We need the pusher face for the 9 mm cut of a hand potato press, 3,000 a year. It drives the potato through a blade grid and must clear the last sticks out of it.

Datum: the flat steel plate it sits on, and the pusher's axis, with x and y parallel to the grid's sides.

- Grid: window 81 mm square, 8 blades each way, 0.6 mm thick, at 9 mm pitch. At the end of the stroke the edges are 10.2 mm from the plate and the blades' backs 21.2 mm.
- Trough flanks: 40.5 mm from the axis.
- Two 4 mm dowels stand 4 mm out of the plate at (13.5, -31.5) and (-13.5, 31.5).
- Two M4 thumb screws reach 6 mm out of it at (31.5, 13.5) and (-13.5, -31.5), and are undone daily.

Thrust is up to 880 N, on a potato perhaps 50 mm thick. It touches food, is washed by hand, and must not harm the edges if it brushes them.

A field of fingers, one to a cell, is a moulding job. ABS of a food grade is stiff enough and softer than the blades.

The base is 79.5 mm square and 9 mm thick, so it clears the flanks by 0.75 mm and its groove floors stop 1.2 mm before the edges. Fingers 13 mm long bring the total to 22 mm, 0.8 mm past the blades' backs. They are 7 mm square at the root, which leaves 0.7 mm to each blade, and taper 1° to leave the mould. The four corner cells have none, as the base is rounded there; 77 remain. A stub in the lowest corner has to wait for the next potato.

To avoid sink marks the back is cored out to 2.5 mm walls with 2 mm ribs under the grooves, and most fingers have a 3.5 mm core. The cores start at the back face, 3.7 mm wide there, so that the block can leave a straight-pull mould. If they started at the pockets' roofs, those of the 28 outermost fingers would overhang the base's side wall by 0.6 mm, which traps their pins. Instead they cut into the wall, which leaves it 1.9 mm thick beside them. The eight cores around the two insert bosses are trimmed to the bosses' sides, carried on up at the same 1° taper; trimmed to the bosses' 10 mm width at the back, they would overhang these by 0.1 mm. About 24 fingers share the thrust on a 50 mm potato, some 37 N each, or 1 MPa.

Bosses take brass-free stainless M4 inserts in 5 mm holes, because daily use would strip plastic threads. The dowel holes are 4.2 mm.

CAD program (CadQuery, mm):

```python
"""Medium block. A finger for each cell but the corners, on a base that is cored out from the back."""

import cadquery as cq

WINDOW = 81  # the square that the blades span
CELLS = {"fine": 12, "medium": 9, "coarse": 6}  # sold as the 7, 9 and 13 mm cuts
BLOCK, BASE, FINGER, BLOCK_DRAFT = 79.5, 9, 13, 1
BLOCK_R = {"fine": 8, "medium": 10, "coarse": 15}
GROOVE = {"fine": 2.2, "medium": 2, "coarse": 2.1}
FINGER_CORE = {"fine": 0, "medium": 3.7, "coarse": 8.2}  # width at the back face
BLOCK_WALL, RIB = 2.5, 2
INSERT_D, INSERT_L, INSERT_BOSS = 5, 6, 10  # INSERT_D is the hole for the stock heat-set insert, whose knurl melts into the boss
PEG_HOLE = 4.2
PEG_BOSS = 8
INSERTS, PEGS = [(31.5, 13.5), (-13.5, -31.5)], [(13.5, -31.5), (-13.5, 31.5)]  # on ribs that all sizes have


def rounded_plate(side, radius, height):
    outline = cq.Sketch().rect(side, side).vertices().fillet(radius)
    return cq.Workplane("XY").placeSketch(outline).extrude(height, taper=BLOCK_DRAFT)


def bosses(z, height):
    """The bosses widen upwards, as the cores around them narrow."""
    return (
        cq.Workplane("XY", origin=(0, 0, z))
        .pushPoints(INSERTS)
        .circle(INSERT_BOSS / 2)
        .extrude(height, taper=-BLOCK_DRAFT)
        .pushPoints(PEGS)
        .circle(PEG_BOSS / 2)
        .extrude(height, taper=-BLOCK_DRAFT)
    )


size = "medium"

count, pitch = CELLS[size], WINDOW / CELLS[size]
centres = [pitch * (k - (count - 1) / 2) for k in range(count)]
cells = [(x, y) for x in centres for y in centres if min(abs(x), abs(y)) < WINDOW / 2 - pitch]

fingers = (
    cq.Workplane("XY", origin=(0, 0, BASE))
    .pushPoints(cells)
    .rect(pitch - GROOVE[size], pitch - GROOVE[size])
    .extrude(FINGER, taper=BLOCK_DRAFT)
)

# pockets in the back, with ribs under the grooves
core_height = BASE - BLOCK_WALL
rib_count = CELLS["coarse" if size == "fine" else size]
rib_pitch = WINDOW / rib_count
pockets = (
    cq.Workplane("XY")
    .rarray(rib_pitch, rib_pitch, rib_count, rib_count)
    .rect(rib_pitch - RIB, rib_pitch - RIB)
    .extrude(core_height, taper=BLOCK_DRAFT)
    .intersect(rounded_plate(BLOCK - 2 * BLOCK_WALL, BLOCK_R[size] - BLOCK_WALL, core_height))
)

# the cores start at the back face too, and the outermost cut into the side wall, so that their pins can be drawn
if FINGER_CORE[size]:
    finger_cores = (
        cq.Workplane("XY")
        .pushPoints(cells)
        .circle(FINGER_CORE[size] / 2)
        .extrude(core_height + FINGER, taper=BLOCK_DRAFT)
    )
    pockets = pockets.union(finger_cores)

block = (
    rounded_plate(BLOCK, BLOCK_R[size], BASE)
    .union(fingers)
    .cut(pockets.cut(bosses(0, core_height + FINGER)))
)
for places, d in ((INSERTS, INSERT_D), (PEGS, PEG_HOLE)):
    holes = cq.Workplane("XY").pushPoints(places).circle(d / 2).extrude(INSERT_L + 1)
    block = block.cut(holes)

result = block
```
